A 35 mm drive tube enters the wrist fork from behind and ends in a mitre gear. Its two front bearings and its seal need a housing that can be fitted from the rear together with the tube.

Datum is the fork's rear face, counting forward. The fork has a 90 H7 bore, 42 deep, that opens into the gear's oil room, and four M6 threads on a 108 circle. The bearings are 6007 (35 x 62 x 14): one from 54 to 68, the other from 8 behind the face to 6 ahead of it. A 35 x 52 x 7 shaft seal sits from 7 to 14.

A reducer's carrier bolts to the same face. It has a recess of 124, 16 deep, and must be centred on the tube's axis. The gear's teeth put about 4 kN on the front bearing. Make it for 200 wrists a year.

One turned piece holds everything on a single axis. Its body is 89.97 in the 90 bore and 68 long, so 26 of it stand free in the oil room and bring the front bearing close behind the gear. The wall round that bearing is 14 thick, plenty for 4 kN.

Both bearing seats are bored 0.012 under 62 for a light press. Between them the bore narrows to 48. The seal has its own 52 seat ahead of the rear bearing, so the oil stops before it reaches that bearing.

At the rear a flange 8 thick lies on the fork. I turn it to 123.94, so it also centres the reducer's carrier in its 124 recess. Four 6.6 holes take M6 screws, whose 6 mm heads still fit in the recess's depth. C45 turns cleanly and keeps its fits in oil; it is only oiled.

CAD program (CadQuery, mm):

```python
"""Neck sleeve. Z points to the rear, from the point where the mitre gears' axes meet; the fork's rear face lies at z = 132."""

import cadquery as cq

CLEARANCE = {3: 3.4, 4: 4.5, 5: 5.5, 6: 6.6, 8: 9, 10: 11, 12: 13.5, 16: 17.5, 20: 22, 24: 26}  # ISO 273
PLAY = 0.06
BEARING_PRESS = 0.012

BEARINGS = {"6004": (20, 42, 12), "6007": (35, 62, 14), "6010": (50, 80, 16), "6018": (90, 140, 24), "22212": (60, 110, 28)}  # bore, outside, width
FORK_BACK_X = -422
A5_APEX = -290
SLEEVE_D, SLEEVE_FLANGE_D, SLEEVE_FROM = 90, 124, 64
NECK_SLEEVE_TO = A5_APEX - FORK_BACK_X

STUB_D = 35
STUB_SEAL = (STUB_D, 52, 7)


def sleeve_profile(seat, start=SLEEVE_FROM):
    """A bearing and an oil seal lie under the flange; a sleeve that reaches a mitre gear has a second bearing there."""
    a, b, top, width = (BEARINGS["6007"][1] - BEARING_PRESS) / 2, (SLEEVE_D - PLAY / 2) / 2, seat + 8, BEARINGS["6007"][2]
    outside = [(b - 1, start), (b, start + 1), (b, seat), (SLEEVE_FLANGE_D / 2 - PLAY / 2, seat), (SLEEVE_FLANGE_D / 2 - PLAY / 2, top - 1), (SLEEVE_FLANGE_D / 2 - 1, top)]
    seal, floor, waist = STUB_SEAL[1] / 2, top - width - STUB_SEAL[2] - 1, 24
    inner_seat = [(waist, start + width + 2), (a - 3, start + width), (a, start + width), (a, start + 1), (a + 1, start)]
    return [*outside, (a + 1, top), (a, top - 1), (a, top - width), (seal, top - width), (seal, floor), (waist, floor), *inner_seat]


profile = sleeve_profile(NECK_SLEEVE_TO)

result = (
    cq.Workplane("XZ")
    .polyline(profile)
    .close()
    .revolve(360, (0, 0, 0), (0, 1, 0))
    .faces(">Z")
    .workplane(origin=(0, 0, NECK_SLEEVE_TO + 8))
    .polarArray(108 / 2, 45, 360, 4)
    .hole(CLEARANCE[6])
)
```
